This piece is the bumper of a 24 g model airplane that flies at about 5 m/s and will hit walls nose first, with up to 100 N. It must spare the battery behind it and be soft to people.

Datum: y aft, z up from the airplane's axis, x from the centre line; mm.
- The pod's front face slopes from y 12.3 at z 9.35 to y 15.3 at z −2. Its half width is 4.9 at the top, 6.6 at z 3.9 and 4.8 at the floor. Its lower edge is bevelled, from y 15.2 at z −1.6 to y 16 at z −2. The outside should run on smoothly.
- Behind that face, a gap between z 2 and z 4.4, at least 10.7 wide, is open to hold the piece. Two 3.3 posts cross it at x ±2.5, y 17.6.
- The battery starts at y 20.7.
- The nose may reach forward to y −8.
- Dry use, indoors and out. Yearly need: 50,000.

24 g at 5 m/s is 0.3 J. The force of a soft nose rises as it gives, so to stay within 100 N it needs about 6 mm of travel, half of the 12 mm that stand ahead of the pod. A hard plastic nose would not give that much, so this is moulded in thermoplastic polyurethane, with a pocket inside that is open to the rear and is to let the upper part fold in.

As drawn, the pocket is too small for that. The nose is solid up to y 7, and behind that it is about 2 mm thick above the pocket and 3 mm beside it. Even in a soft grade, 70 Shore A, it gives only about 4 mm at 100 N by estimate, which takes up less than ½ × 100 N × 4 mm = 0.2 J of the 0.3 J. Before the tip is made, the pocket must be enlarged forward to about y 4, with about 1.2 mm left above and beside it, so that these walls can fold. A moulded sample must then be pressed against a flat plate, and must take up 0.3 J without passing 100 N.

The front ends in an edge 0.9 mm thick and about 7 mm wide, rounded above and below at 0.45 mm. That alone would leave sharp corners at its two ends; as the nose can hit people, these are rounded too, at 1 mm seen from above. The sides widen aft to meet the pod.

A tongue 10 mm wide and 2.4 mm thick fills the gap in the pod. Its two 3.4 mm holes take the posts, so the tip cannot pull out once the pod is closed, and it needs no glue or screws of its own. The tongue runs back to y 20.5, just 0.2 mm short of the battery, and so cushions it when it slides forward in a crash. The tongue thins slightly toward its end for draft. The mould opens along the airplane's axis, and one slide forms the two holes.

CAD program (CadQuery, mm):

```python
"""Soft tip."""

from math import cos, radians, sin, tan
import cadquery as cq

POD_FLOOR = -2
POD_LAND = 0.5
JOINT_Y, JOINT_Z, JOINT_LEAN = 12.3, 9.35, 15  # slanted joint with the pod, from the roof down
POST_X, POST_Y, POST_D, POST_FOOT = 2.5, 17.6, 3.3, 2
NOSE_Z, NOSE_T, CHIN_Y = 6.1, 0.9, 16  # the underside runs on to the pod's floor at the chin
NOSE_END_X, NOSE_END_Y, NOSE_END_R = 2.67, 0.97, 1  # centre and radius of the front edge's round ends, which spare people
TIP_ROWS = [(-1, 4.15, 3.25), (17, 7.25, 4.1)]  # station, half width and height of the side crease
TIP_UPPER_LEAN, TIP_LOWER_LEAN = 19, 19
TONGUE_W, TONGUE_TOP, TONGUE_REAR, TONGUE_HOLE_D = 10, 4.4, 20.5, POST_D + 0.1  # its end also cushions the cell in a crash
TIP_POCKET = [(7, 2.2, 6.2), (14, 3.2, 7.9)]  # station, half width, ceiling


def across(half, station):
    """A section square to the airplane's axis, from its half on +x."""
    outline = [*half, *[(-x, z) for x, z in reversed(half)]]
    return cq.Wire.makePolygon([cq.Vector(x, station, z) for x, z in outline], close=True)


def loft(sections):
    return cq.Workplane(obj=cq.Solid.makeLoft(sections))


def sideways(profile, width):
    """A side profile (station, height), drawn out across the airplane."""
    return cq.Workplane("YZ").polyline(profile).close().extrude(width / 2, both=True)


def both_sides(x, y):
    return [(-x, y), (x, y)]


JOINT = cq.Plane(origin=(0, JOINT_Y, JOINT_Z), xDir=(1, 0, 0), normal=(0, cos(radians(JOINT_LEAN)), sin(radians(JOINT_LEAN))))


def tip_pocket():
    """The hollow over the tongue, which lets the tip give in a crash."""
    return loft([across([(w, TONGUE_TOP + 0.2 + (TIP_POCKET[-1][0] - station) * 0.02), (w - 0.4, z)], station) for station, w, z in TIP_POCKET])


def make_tip():
    upper, lower = tan(radians(TIP_UPPER_LEAN)), tan(radians(TIP_LOWER_LEAN))
    tip = loft([across([(w - 7 * lower, z - POD_LAND - 7), (w, z - POD_LAND), (w, z + POD_LAND), (w - 7 * upper, z + POD_LAND + 7)], station) for station, w, z in TIP_ROWS])
    tip = tip.intersect(sideways([(0, NOSE_Z - NOSE_T / 2), (CHIN_Y, POD_FLOOR), (CHIN_Y, JOINT_Z), (JOINT_Y, JOINT_Z), (0, NOSE_Z + NOSE_T / 2)], 20))
    tip = tip.cut(cq.Workplane(JOINT).rect(60, 60).extrude(30))
    tip = tip.faces("<Y").edges("|X").fillet(0.45)
    for side in (-1, 1):  # rounds the ends of the front edge, along the lean of the sides
        plane = cq.Plane(origin=(side * NOSE_END_X, NOSE_END_Y, NOSE_Z), xDir=(side, 0, upper), normal=(-upper, 0, side))
        corner = (
            cq.Workplane(plane)
            .moveTo(0, -NOSE_END_R)
            .threePointArc((NOSE_END_R * cos(radians(45)), -NOSE_END_R * sin(radians(45))), (NOSE_END_R, 0))
            .lineTo(2, 0)
            .lineTo(2, -2)
            .lineTo(0, -2)
            .close()
            .extrude(2, both=True)
        )
        tip = tip.cut(corner)
    tip = tip.cut(tip_pocket())
    tongue = loft([across([(TONGUE_W / 2 - less, POST_FOOT + less / 4), (TONGUE_W / 2 - less, TONGUE_TOP - less / 4)], station) for station, less in ((JOINT_Y, -0.15), (TONGUE_REAR, 0.15))])
    holes = (
        cq.Workplane("XY", origin=(0, 0, POST_FOOT - 1))
        .pushPoints(both_sides(POST_X, POST_Y))
        .circle(TONGUE_HOLE_D / 2)
        .extrude(TONGUE_TOP)
    )
    return tip.union(tongue).cut(holes)


result = make_tip()
```
